- If the quartz crucible of a silicon crystal furnace breaks, this part must catch the whole melt: 20 kg, 7.9 litres, at 1,420 °C.
- Datum: the furnace axis and the top of the bottom insulation, a flat disc 545 across on which the part lies.
- A turning shaft 52 across passes through on the axis. Four quartz sleeves, 66 across, pass through at a radius of 150, 90° apart. They surround the heater's current posts. No melt may reach shaft or sleeves.
- The heat shield stands on the part: 440 outside, 424 inside, lower edge at 76 mm, with a counterbore 432 across and 6 deep. It must stay centred.
- Room: 441 across; the heater's feet begin at 91 mm.
- Argon with silicon monoxide leaves over the rim.
- One per furnace, 20 a year.

Volume decides the shape. Inside a 424 mm bore, less the five passages, 1,166 cm² of floor remain. The melt would stand 68 mm deep on it, so I make the tray 76 mm deep inside. It then holds 8.9 litres.

Graphite stands the temperature. The tray is turned from an isostatic block, and the inside is milled out around the passages.

Each passage has a collar as high as the rim, so melt that stands in the tray runs down no hole before the tray is full. The middle collar has a 60 mm bore, which leaves the turning shaft 4 mm all round. The other four have 68 mm bores, 1 mm clear of the quartz.

The collars don't stop melt on its way down from the crucible. Alone, they would let what runs down the shaft through the 4 mm gap, and what drips off the heater's feet, 60 mm wide, onto the mouths of the sleeves. So shaft and current posts need drip edges that reach out over the collars. Each is turned in one piece with its shaft or post, as melt would creep through the gap inside a loose ring.

I ask the shaft's designer for a drip collar 100 mm across and 8 mm thick, with its underside 6 mm above the rim when the crucible is at its lowest. It reaches 12 mm beyond the middle collar. I ask the posts' designer for a head on each post, 100 mm across and 4 mm thick, right under the heater's foot. It lies 5 mm above its collar, reaches 10 mm beyond it and stays 12 mm clear of the heat shield. The posts then go in after tray and sleeves. The tray keeps melt from shaft and sleeves only together with these drip edges; the model below is the tray alone.

The wall is 8 mm thick, like the shield above. Its top 6 mm are stepped in to 431.6 mm, so the shield sits on the shoulder and is centred within 0.2 mm. The floor needs only 6 mm, as the insulation supports it everywhere.

CAD program (OpenSCAD, mm):

```openscad
// Spill tray. Holds 8.9 litres, where the whole melt is 7.9; collars as high as its rim keep melt that stands in it from shaft and electrodes.
// Melt on its way down needs the drip collar on the shaft and the heads on the posts, 100 across, to lead it past the collars.

$fn = 360;
eps = 0.01;

ELECTRODE_R = 150;
PEDESTAL_HOLE = 60;
SHIELD_D = 440;
SHIELD_WALL = 8;
CENTRE = [[0, 0]];

ELECTRODES = [for (a = [45 : 90 : 315]) ELECTRODE_R * [cos(a), sin(a)]];
TRAY_H = 82;
TRAY_FLOOR = 6;
SHIELD_LAP = 6;
SHIELD_BORE = SHIELD_D - 2 * SHIELD_WALL;
QUARTZ_HOLE = 68;
TRAY_COLLARS = [[76, PEDESTAL_HOLE, CENTRE], [80, QUARTZ_HOLE, ELECTRODES]];  // outside, bore, places

module rod(d, a, b, at = CENTRE) {
    for (p = at)
        translate([p[0], p[1], a])
            cylinder(d = d, h = b - a);
}

module pan() {
    difference() {
        union() {
            rod(SHIELD_D, 0, TRAY_H - SHIELD_LAP);
            rod(SHIELD_D - SHIELD_WALL - 0.4, 0, TRAY_H);
        }
        rod(SHIELD_BORE, TRAY_FLOOR, TRAY_H + eps);
    }
}

difference() {
    union() {
        pan();
        for (c = TRAY_COLLARS)
            rod(c[0], 0, TRAY_H, c[2]);
    }
    for (c = TRAY_COLLARS)
        rod(c[1], -eps, TRAY_H + eps, c[2]);
}
```
